- Right wall of a 250 kg tracked mower's body. Datum: x forward, z up from the ground, outer face as reference.
- Track gearmotor: output at x −252, z 276; 112 mm spigot 66 above it; M10 screws at (±66, +14) and (±42, −54) from the output. Track pull of 2.4 kN acts 90 mm outboard.
- Track beam: inner face 45 mm outboard, top at z 144, x −410 to 470. It carries the machine.
- Deck pivots: 14 mm holes at x 396 and −20, z 303. They go on through a rail that lies against the inner face, x −160 to 492, z 279 to 325.
- Control box: x −408 to the tail, z 259 to 572; the tail leans 4 degrees.
- Hood: top z 578, 640 mm crown radius, nose at x 524; M8 bolts at (171, 563), (329, 535), (455, 479), (510, 420), (510, 306).
- 80 mm fan at (−470, 443), screws 71.5 mm square.
- The track's edge runs 16 mm outboard.
- The engine inside needs air. Outdoor use; 600 a year.

One plate has to locate the drive, deck, hood and box, so I cut their holes in a single laser set-up. It is 4 mm S355, folded on a press brake; no press tool is needed at 600 a year.

The bottom edge folds outward into a shelf that reaches the beam's inner face, 45 mm out, from x −406 to 438. The long free top edge folds inward into a 34 mm rail with a 24 mm lip, which stiffens it between box and hood. Every bend has a 4 mm inside radius, and the rail has reliefs at its ends.

Five windows with rounded corners let air to the engine and leave sloping webs between them. The fan blows through 18 radial slots, 3.2 mm wide at the inner end and 6.4 at the outer. The motor's hole is 112.6 mm, 0.3 clear all round. The pivot holes are finished to 14 mm after welding, because heat would move them. Cut edges are broken by 0.3 mm for hands and paint, except those of the round holes.

There are two tie holes, 8 mm at (−385, 554) and 10 mm at (442, 294). The 12 mm rail that carries the deck pivots covers the front one from behind, and no tie can pass unless the hole goes on through it. So I ask the rail's designer for a 10 mm hole in line, 50 mm from the rail's front end and 15 mm above its lower edge. At x 442 the hole's edge stays 10 mm clear of the tube that is welded to the rail from x 457; at x 449 it would leave only 3 mm for the weld.

CAD program (build123d, mm):

```python
"""Right side plate."""

import math
from build123d import *

RIGHT, LEFT = SIDES = ENDS = (-1, 1)
PLATE = 4
PLATE_R = 2 * PLATE
CLEAR = {3: 3.2, 4: 4.5, 5: 5.5, 6: 6.6, 8: 9, 10: 11, 12: 13.5}
EDGE_BREAK = 0.3  # on cut edges that a hand meets
BODY_Y = 438  # outer face of a side plate
TOP_Z, SILL_Z, CHIN_Z, SHELF_Z = 572, 325, 266, 136
TAIL_X, TAIL_LEAN = -543, 4
BOX_X, BOX_Z = -408, 259  # front face and underside of the control box
NOSE_X = 524
SHELF_X = (-406, 438)
FLANGE_END_X, FLANGE_W, FLANGE_LIP = 118, 34, 24
WINDOWS = (
    ((-386, 530, 20), (-339, 530, 14), (-294, 436, 8), (-333, 398, 8), (-381, 426, 14)),
    ((-255, 530, 16), (-157, 530, 18), (-202, 432, 10), (-251, 445, 12)),
    ((-86, 531, 20), (93, 531, 24), (93, 487, 24), (-161, 393, 10), (-179, 413, 10)),
    ((93, 410, 22), (93, SILL_Z, 6), (-165, SILL_Z, 8), (-165, 353, 8)),
    ((197, SILL_Z, 12), (197, 439, 10), (250, 457, 40), (266, 523, 12), (385, 483, 480), (491, 423, 10), (491, 341, 6), (473, SILL_Z, 6)),
)
TIE_HOLES = ((-385, 554, 8), (442, 294, 10))  # the front one needs a hole in line through the chassis rail, clear of the tube welded to it
VENT, VENT_SLOTS, VENT_R, VENT_W = (-470, 443), 18, (19, 34), (3.2, 6.4)
FAN_PITCH = 71.5
HOOD_TOP = 578
CROWN_X, HOOD_R, HOOD_SWEEP = 140, 640, 35
KNEE_X = CROWN_X + HOOD_R * math.tan(math.radians(HOOD_SWEEP / 2))
BROW_Z = HOOD_TOP - (NOSE_X - KNEE_X) * math.tan(math.radians(HOOD_SWEEP))
HOOD_BOLT_EDGE = 14
HOOD_BOLT_ANGLES = (2.8, 17.6, 30.2)
NOSE_BOLT_Z = (420, 306)
TAIL_LENGTH = (TOP_Z - BOX_Z) / math.cos(math.radians(TAIL_LEAN))
TRACK_Y = 528
BEAM_W = 90
SPROCKET_X = -252
SPROCKET_Z = 276
MOTOR_UP = 66
MOTOR_SPIGOT = 112
GEAR_BOLTS = [(s * x, z) for x, z in ((66, 14), (42, -54)) for s in SIDES]  # from the output shaft
PIVOT_X, PIVOT_Z = (396, -20), 303  # front, rear
PILOT_HOLE = 14


def polar(radius, angle, centre=(0, 0)):
    return centre[0] + radius * math.cos(math.radians(angle)), centre[1] + radius * math.sin(math.radians(angle))


def bearing_to(a, b):
    return math.degrees(math.atan2(b[1] - a[1], b[0] - a[0]))


def outline(*corners):
    """A closed outline; a corner's third number is its radius."""
    with BuildSketch() as sketch:
        Polygon(*[corner[:2] for corner in corners], align=None)
        for x, y, radius in sorted((corner for corner in corners if len(corner) == 3), key=lambda corner: corner[2]):
            fillet(sketch.vertices().sort_by_distance((x, y, 0))[0], radius)
    return sketch.sketch


def inset(line, depth):
    """The line that runs at a depth to the right of another."""
    ways = [bearing_to(a, b) for a, b in zip(line, line[1:])]
    result = []
    for corner, before, after in zip(line, ways[:1] + ways, ways + ways[-1:]):
        turn = (after - before + 180) % 360 - 180
        point = polar(depth / math.cos(math.radians(turn / 2)), before + turn / 2 - 90, corner)
        result.append((*point, corner[2] + math.copysign(depth, turn)) if len(corner) == 3 else point)
    return result


def folded(thickness, *line):
    """The section of a folded sheet that lies to the right of a line."""
    return outline(*line, *reversed(inset(line, thickness)))


def strung(*circles):
    """The outline that a string takes round circles (x, y, radius), given anticlockwise."""
    with BuildSketch() as sketch:
        points = []
        for a, b in zip(circles, circles[1:] + circles[:1]):
            normal = bearing_to(a, b) - math.degrees(math.acos((a[2] - b[2]) / math.dist(a[:2], b[:2])))
            points += [polar(a[2], normal, a), polar(b[2], normal, b)]
        Polygon(*points, align=None)
        for x, y, radius in circles:
            with Locations((x, y)):
                Circle(radius)
    return sketch.sketch


def cut_edges(blank, holes=False, over=0):
    """Where the two skins of a sheet piece meet the cut: with its round holes or without, and only edges over a length."""
    beside = {}
    for face in blank.faces():
        for edge in face.edges():
            beside.setdefault(edge, []).append(face)
    skins, edges = list(blank.faces().sort_by(SortBy.AREA)[-2:]), ShapeList()
    for skin in skins:
        for edge in skin.edges():
            other = next(face for face in beside[edge] if face != skin)
            if other.normal_at(edge @ 0.5).dot(skin.normal_at(edge @ 0.5)) < 0.999:
                edges.append(edge)
            elif other not in skins:  # the skin goes on round a bend
                skins.append(other)
    return edges.filter_by(lambda edge: (holes or not edge.is_closed) and edge.length > over)


def tail(down, deep=0):
    """x and z of a point in the leaning tail face, or at a depth behind it."""
    return polar(deep, -TAIL_LEAN, polar(down, 270 - TAIL_LEAN, (TAIL_X, TOP_Z)))


def on_hood(angle, deep=0):
    return polar(HOOD_R - deep, 90 - angle, (CROWN_X, HOOD_TOP - HOOD_R))


def square(centre, across, high):
    return [(centre[0] + a * across / 2, centre[1] + b * high / 2) for b in ENDS for a in ENDS]


HOOD_BOLTS = [on_hood(angle, HOOD_BOLT_EDGE) for angle in HOOD_BOLT_ANGLES] + [(NOSE_X - HOOD_BOLT_EDGE, z) for z in NOSE_BOLT_Z]
FAN_SCREWS = square(VENT, FAN_PITCH, FAN_PITCH)
deburred = True

flange_root, relief = TOP_Z - PLATE_R, TOP_Z - PLATE_R - PLATE
with BuildPart() as plate:
    with BuildSketch(Plane.XZ):
        add(outline(
            tail(TAIL_LENGTH), (TAIL_X, TOP_Z, 3), (BOX_X - PLATE, TOP_Z), (BOX_X - PLATE, relief, 1.5), (BOX_X, relief, 1.5), (BOX_X, flange_root),
            (FLANGE_END_X, flange_root), (FLANGE_END_X, relief, 1.5), (FLANGE_END_X + PLATE, relief, 1.5), (FLANGE_END_X + PLATE, HOOD_TOP, 4),
            (KNEE_X, HOOD_TOP, HOOD_R), (NOSE_X, BROW_Z, 6), (NOSE_X, CHIN_Z, 20), (SHELF_X[1], CHIN_Z, 32),
            (SHELF_X[1], SHELF_Z + PLATE), (SHELF_X[0], SHELF_Z + PLATE), (SHELF_X[0], 175, 40), (-442, BOX_Z, 55)))
        for window in WINDOWS:
            add(outline(*window), mode=Mode.SUBTRACT)
        with Locations(VENT):
            Circle(PLATE / 2, mode=Mode.SUBTRACT)
            with PolarLocations(0, VENT_SLOTS):
                add(strung(*[(r, 0, w / 2) for r, w in zip(VENT_R, VENT_W)]), mode=Mode.SUBTRACT)
        holes = [
            (FAN_SCREWS, CLEAR[4]), (HOOD_BOLTS, CLEAR[8]), ([(x, PIVOT_Z) for x in PIVOT_X], PILOT_HOLE),
            ([(SPROCKET_X + x, SPROCKET_Z + z) for x, z in GEAR_BOLTS], CLEAR[10]), ([(SPROCKET_X, SPROCKET_Z + MOTOR_UP)], MOTOR_SPIGOT + 0.6),
            *[([hole[:2]], hole[2]) for hole in TIE_HOLES]]
        for places, diameter in holes:
            with Locations(*places):
                Circle(diameter / 2, mode=Mode.SUBTRACT)
    extrude(amount=-PLATE)
    top_rail = folded(PLATE, (0, relief), (0, TOP_Z, PLATE_R), (FLANGE_W, TOP_Z, PLATE_R), (FLANGE_W, TOP_Z - FLANGE_LIP))
    extrude(Plane.YZ.offset(BOX_X) * top_rail, FLANGE_END_X - BOX_X)
    shelf = folded(PLATE, (PLATE, SHELF_Z + PLATE_R), (PLATE, SHELF_Z - PLATE, PLATE_R), (BODY_Y - TRACK_Y + BEAM_W / 2, SHELF_Z - PLATE))
    extrude(Plane.YZ.offset(SHELF_X[0]) * shelf, SHELF_X[1] - SHELF_X[0])
    if deburred:
        chamfer(cut_edges(plate.part), EDGE_BREAK)

result = plate.part
```
